A drone's folding arm is kept from drooping by a bar that lies across its hinge and slides over the arm's tail. Please design that bar.

All sizes count from the bar's middle. It runs through slots in two cheeks, whose inner faces are 21 mm apart and outer faces 27. The slots are 4.1 mm high and allow 5 mm of travel. A coil spring, 4 mm outside, pushes on the bar's middle with about 5 N and must not wander along it. A knob at each end is held by an M2.5 screw that reaches 3.5 mm past the knob's seat. The knobs must not pinch the cheeks.

A hard landing gives 5 N m at the hinge. That is 370 N on the bar, shared by two lands between 5 and 10 mm from the middle. The bar is used outdoors, in dry weather, by hand. Quantity: 1,200 a year.

The slot height gives a 4 mm round bar, so this is lathe work from free-cutting steel, tumbled and blackened against rust.

To hold the spring I turn a neck in the middle, 3 mm in diameter and 4.2 long. The 4 mm spring sits between its shoulders, which keeps the bar centred as well.

The neck is the weak section. Half the load, 185 N, acts about 4.5 mm inside the middle of each cheek, so the bar sees 830 N mm. On 3 mm that is about 310 MPa, which cold-drawn bar bears with a modest margin. Aluminium 6061 would yield.

The length is 27.4 mm, 0.4 more than the cheeks, so the knobs tighten on the bar's ends and leave 0.2 mm free at each side. The M2.5 threads are 4.5 mm deep, one more than the screws use.

The model, in OpenSCAD:

```openscad
// Latch bar.

$fn = 96;

PITCH = 0.45;  // of the M2.5 thread
TAPPED = 4.5;  // depth of the blind threads
LATCH_D = 4;
LATCH_L = 27.4;
LATCH_NECK = 3;
LATCH_GROOVE = 4.2;
eps = 0.01;

// A drill's hole below the origin, with its point.
module drilled(d, depth) {
    rotate_extrude()
        polygon([[0, eps], [d / 2, eps], [d / 2, -depth], [0, -depth - 0.3 * d]]);
}

// A blind thread below the origin, drilled three pitches deeper.
module tapped(d, depth) {
    drilled(d - PITCH, depth + 3 * PITCH);
    translate([0, 0, -depth])
        cylinder(d = d, h = depth + eps);
}

r = LATCH_D / 2;
half = LATCH_L / 2;
groove = LATCH_GROOVE / 2;

difference() {
    rotate_extrude()
        polygon([
            [0, -half], [r - 0.2, -half], [r, 0.2 - half],
            [r, -groove], [LATCH_NECK / 2, -groove],
            [LATCH_NECK / 2, groove], [r, groove],
            [r, half - 0.2], [r - 0.2, half], [0, half]
        ]);
    for (turn = [0, 180])
        rotate([turn, 0, 0])
            translate([0, 0, half])
                tapped(2.5, TAPPED);
}
```
